The camera head of an outdoor rover has to stand well above the body. This post carries it.

- Datum: top of the base plate, on which the post stands.
- A foot block, 60 mm high, lies against one side of the post. It has M5 threads at heights 22 and 48 mm.
- The head's angle bracket lies against the opposite side, 20 mm from the foot's face. It has 4.5 mm holes at 433 and 448 mm. Its upper leg crosses over the post at 461 mm.
- The head weighs about 1 kg, centred near 580 mm. Bumps push it sideways with up to 30 N.
- Cables are tied along the post.
- Used outdoors in dew and dust; two a year.

Two flat faces 20 mm apart suit a square tube, so I take 20 x 20 x 2 mm in 6063-T6, sawn to 457 mm and drilled. That leaves 4 mm under the bracket's upper leg.

The push of 30 N, 532 mm above the upper foot screw, bends the tube with 16 N·m. The holes there, larger in one wall than in the other, leave a section modulus of about 540 mm³, so the stress is about 30 MPa, far below yield.

Screws drawn tight across a 2 mm wall would flatten it. Each screw therefore runs in a crush sleeve. The sleeve goes in through a larger hole in one wall, 8.1 mm for M5 and 7.1 mm for M4, and stands on the inside of the opposite wall, which has only the screw's clearance hole. The M5 sleeves enter from the foot's side and the M4 sleeves from the bracket's, so each neighbour covers the larger holes.

CAD program (CadQuery, mm):

```python
"""Mast, drawn lying down: x runs up the post from the top of the base plate, and y points to the foot block.

MAST_SCREW_Z is measured from the base plate; RAIL_Z, MAST_TOP and MAST_HEAD_SCREW_Z are heights above the ground."""

import cadquery as cq

CLEARANCE = {2.5: 2.9, 3: 3.4, 4: 4.5, 5: 5.5, 6: 6.6}
SLEEVE_D = {4: 7, 5: 8, 6: 10}  # crush sleeves, pushed into the square tubes through one wall

RAIL_W = 25
RAIL_Z = 222
RAIL_TOP = RAIL_Z + RAIL_W
BASE_PLATE_T = 10
BASE_PLATE_TOP = RAIL_TOP + BASE_PLATE_T
MAST_W = 20
MAST_WALL = 2
MAST_TOP = 714
MAST_SCREW_Z = (22, 48)
MAST_HEAD_SCREW_Z = (690, 705)


def square_tube(length, width, wall):
    return (
        cq.Workplane("YZ")
        .rect(width, width)
        .rect(width - 2 * wall, width - 2 * wall)
        .extrude(length)
    )


def sleeve_holes(tube, sleeves, width, wall):
    """Each sleeve is (thread, x, side): it goes in from that side (1 for +y, -1 for -y) and stands on the opposite wall."""
    for thread, x, side in sleeves:
        entry = cq.Workplane("XZ", origin=(x, side * width / 2, 0))
        tube = tube.cut(entry.circle(CLEARANCE[thread] / 2).extrude(side * width))
        tube = tube.cut(entry.circle((SLEEVE_D[thread] + 0.1) / 2).extrude(side * wall))
    return tube


MAST_LENGTH = MAST_TOP - BASE_PLATE_TOP
MAST_SLEEVES = [(5, z, 1) for z in MAST_SCREW_Z] + [(4, z - BASE_PLATE_TOP, -1) for z in MAST_HEAD_SCREW_Z]

mast = square_tube(MAST_LENGTH, MAST_W, MAST_WALL)
mast = sleeve_holes(mast, MAST_SLEEVES, MAST_W, MAST_WALL)

result = mast
```
